Each of a gripper's three arms is open at its end, and chips and coolant must stay out. Design the closure. Dimensions are in mm from the robot face (z) and the central axis (radius).

The arm's end face is at radius 38, from z 36.8 to 57, with M2.5 threads at z 39, 8 either side of the middle. The jaw, 14 wide and from z 42 to 56.7, comes out to radius 43.5. On two of the arms, two small screw heads stand on its end, at z 43.8 and 1.8 either side; the taller reaches radius 46. Both must be reachable from outside with a key, and the openings sealed afterwards. On the same two arms a switch flag, 7.6 wide, hangs below the jaw down to z 40.6 and comes out to radius 41.4.

On top lies a cover plate, 2 thick and 19.2 wide, from z 57 to radius 49.4. It needs M2.5 threads at radius 46.2, 5.2 either side. A shim slides over the plate at z 59, so nothing may rise above that. Stay within radius 55. There is no working load. Make 1,800 a year.

The cap is a chip guard that must clear a moving jaw and hold the end of the plate. It is milled from 7075-T6 flat bar and hard anodised; the threads would need machining in a casting as well.

The pocket is 15.2 mm wide and ends at radius 44, 0.5 mm beyond the open jaw. A smaller recess goes on to radius 46.5 for the two screw heads. The 3 mm of wall left there carries two M2.5 threads, which give access to the screws and take sealing plugs.

The cap ends at radius 49.5, so the plate's threads have solid metal outside the pocket. Its fixing heads lie in notches at the lower corners, seated at radius 46.5. Two ridges flank the plate, 19.6 mm apart, and stop at z 58.7, which is 0.3 mm below the sliding shim.

CAD program (build123d, mm):

```python
"""End cap."""

from math import cos, radians, sin
from build123d import *

TAP_DRILL = {2: 1.6, 2.5: 2.05, 3: 2.5, 4: 3.3, 5: 4.2, 6: 5.1}
HEAD_Z = 36.8
TOP_Z = 57
ARM_END = 38
CAM_SCREW_Y, CAM_SCREW_Z = 1.8, 43.8
TIP_SCREW_R = 46.2
TIP_SCREW_Y = 5.2
PLATE_THREAD = 4.8
PLATE_DRILL = 6
CAP_END, CAP_W, CAP_CHAMFER = 49.5, 22.4, 0.5
RIDGE_TOP, RIDGE_GAP, RIDGE_CHAMFER = 58.7, 19.6, 1.1
CAP_POCKET_W, CAP_POCKET_Z, CAP_POCKET_END, CAP_POCKET_CORNER = 15.2, 40, 44, 2.5
CAP_SCREW_Y, CAP_SCREW_Z, CAP_SCREW_SEAT, CAP_NOTCH_R = 8, 39, 46.5, 2.7
CAP_SCREW_HOLE = 2.7
CAP_PLUG_L, CAP_RECESS_W = 3, 6  # the recess takes the taller screw head on the jaw's end when the jaw is open
UP = (Align.CENTER, Align.CENTER, Align.MIN)
DOWN = (Align.CENTER, Align.CENTER, Align.MAX)


def polar(angle, r, z=0, side=0):
    """The point r from the axis at that angle, and so far to its left."""
    a = radians(angle)
    return (r * cos(a) - side * sin(a), r * sin(a) + side * cos(a), z)


def radial(angle, r, z=0, side=0):
    """A plane that faces away from the axis; its y points up."""
    return Plane(polar(angle, r, z, side), x_dir=polar(angle + 90, 1), z_dir=polar(angle, 1))


def hole(d, depth):
    Cylinder(d / 2, depth, align=DOWN, mode=Mode.SUBTRACT)


def tapped(d, thread, depth):
    hole(d, thread)
    hole(TAP_DRILL[d], depth)


w, gap = CAP_W / 2, RIDGE_GAP / 2
right = [(w, HEAD_Z), (w, RIDGE_TOP - RIDGE_CHAMFER), (w - RIDGE_CHAMFER, RIDGE_TOP), (gap, RIDGE_TOP), (gap, TOP_Z)]
with BuildPart() as cap:
    with BuildSketch(radial(0, ARM_END)):
        Polygon(*right, *((-y, z) for y, z in reversed(right)), align=None)
    extrude(amount=CAP_END - ARM_END)
    with Locations((CAP_END, -w, HEAD_Z), (CAP_END, w, HEAD_Z)):
        Box(CAP_CHAMFER * 2**0.5, CAP_CHAMFER * 2**0.5, RIDGE_TOP - HEAD_Z, rotation=(0, 0, 45), align=UP, mode=Mode.SUBTRACT)
    with BuildSketch(radial(0, ARM_END, CAP_POCKET_Z)):
        RectangleRounded(CAP_POCKET_W, TOP_Z, CAP_POCKET_CORNER, align=(Align.CENTER, Align.MIN))
    extrude(amount=CAP_POCKET_END - ARM_END, mode=Mode.SUBTRACT)
    with BuildSketch(radial(0, ARM_END, CAM_SCREW_Z)):
        SlotCenterToCenter(2 * CAM_SCREW_Y, CAP_RECESS_W)
    extrude(amount=CAP_END - CAP_PLUG_L - ARM_END, mode=Mode.SUBTRACT)

    # The screw heads lie in notches of the lower corners
    reach = 4 * CAP_NOTCH_R
    with BuildSketch(radial(0, CAP_SCREW_SEAT, CAP_SCREW_Z + CAP_NOTCH_R - reach / 2)):
        with GridLocations(2 * (CAP_SCREW_Y - CAP_NOTCH_R) + reach, 0, 2, 1):
            RectangleRounded(reach, reach, CAP_NOTCH_R)
    extrude(amount=CAP_END - CAP_SCREW_SEAT, mode=Mode.SUBTRACT)
    for side in (-1, 1):
        with Locations(radial(0, CAP_END, CAP_SCREW_Z, side * CAP_SCREW_Y)):
            hole(CAP_SCREW_HOLE, CAP_END - ARM_END)
        with Locations(radial(0, CAP_END, CAM_SCREW_Z, side * CAM_SCREW_Y)):
            hole(2.5, CAP_PLUG_L)
        with Locations((TIP_SCREW_R, side * TIP_SCREW_Y, TOP_Z)):
            tapped(2.5, PLATE_THREAD, PLATE_DRILL)

result = cap.part
```
